This member joins a multirotor's body to a joint that carries two rotor arms. Distances run outward from the aircraft's centre, along the member's axis.

- Body: two clamps, 12 mm long, at 106 and 144 mm, bored 32.2 mm. A vertical M3 bolt crosses the axis at 106 mm.
- Joint: a socket from 351 to 397 mm, 32.1 mm at its seat, for bonding. A vertical 8 mm spacer crosses it at 369 mm.
- Electronics take up everything within 80 mm of the centre.

Leads for both arms run inside, with 6 mm plugs on their ends. A flanged nylon bush, 29.5 mm outside and 27 mm in bore, is glued 8 mm deep into the inner end and keeps them off its edge. Two rotors lift 70 N each at 776 mm. They sit 349 mm to either side, so a stopped one leaves 24 N·m of twist. The aircraft works outdoors and gets knocked about. Quantity: 800 a year.

Bending, twist and an inside path for leads all ask for a round tube. The sockets set 32 mm outside, and the bush with its glue sets 29.6 mm inside, so the wall is 1.2 mm. That leaves me length and material.

I take 7075-T6. At the outer clamp's edge, 140 N × 626 mm = 88 N·m acts on 862 mm³, or 102 MPa. At the spacer's 8.1 mm hole the moment is 57 N·m, and the net section sees about 95 MPa before the hole's stress rise. The alloy yields near 500 MPa. The bore is 29.6 mm, wide enough for both arms' leads, and takes the bush with 0.1 mm for glue.

The tube is sawn to 303 mm. It runs from the socket's seat to 94 mm from the centre, 6 mm past the inner clamp's face.

Two cross holes follow in one jig: 3.1 mm for the bolt that stops the twist, and 8.1 mm for the spacer, with 0.1 mm for glue. Anodising protects it outdoors.

The model, in FreeCAD:

```python
"""Boom. z runs outward from its inner end, which lies 94 mm from the aircraft's centre; y is vertical."""

import math
import FreeCAD as App
import Part
from FreeCAD import Vector

CORNER = 302  # a Y joint's centre, in x and in y
Y_RADIUS = CORNER * math.sqrt(2)
BOOM_D, BOOM_WALL, BOOM_LEN = 32, 1.2, 303
GLUE = 0.1
CLAMPS_AT = (106, 144)
CROSS_PIN = 3.1
Y_SEAT = -30
Y_BOLTS, Y_SPACER = (-58, -17), (8, 45)  # the joint's two spacers: places from its centre, then diameter and length; the first pins the boom


def ring(bore, outside, low, high):
    base = Vector(0, 0, low)
    outer = Part.makeCylinder(outside / 2, high - low, base)
    return outer.cut(Part.makeCylinder(bore / 2, high - low, base))


BOOM_HOLES = [(BOOM_LEN + CLAMPS_AT[0] - Y_RADIUS - Y_SEAT, CROSS_PIN), (BOOM_LEN + Y_BOLTS[0] - Y_SEAT, Y_SPACER[0] + GLUE)]
outside = BOOM_D
wall = BOOM_WALL
length = BOOM_LEN
holes = BOOM_HOLES

part = ring(outside - 2 * wall, outside, 0, length)
for z, size in holes:
    part = part.cut(Part.makeCylinder(size / 2, 2 * outside, Vector(0, -outside, z), Vector(0, 1, 0)))

result = part
Part.show(result)
```
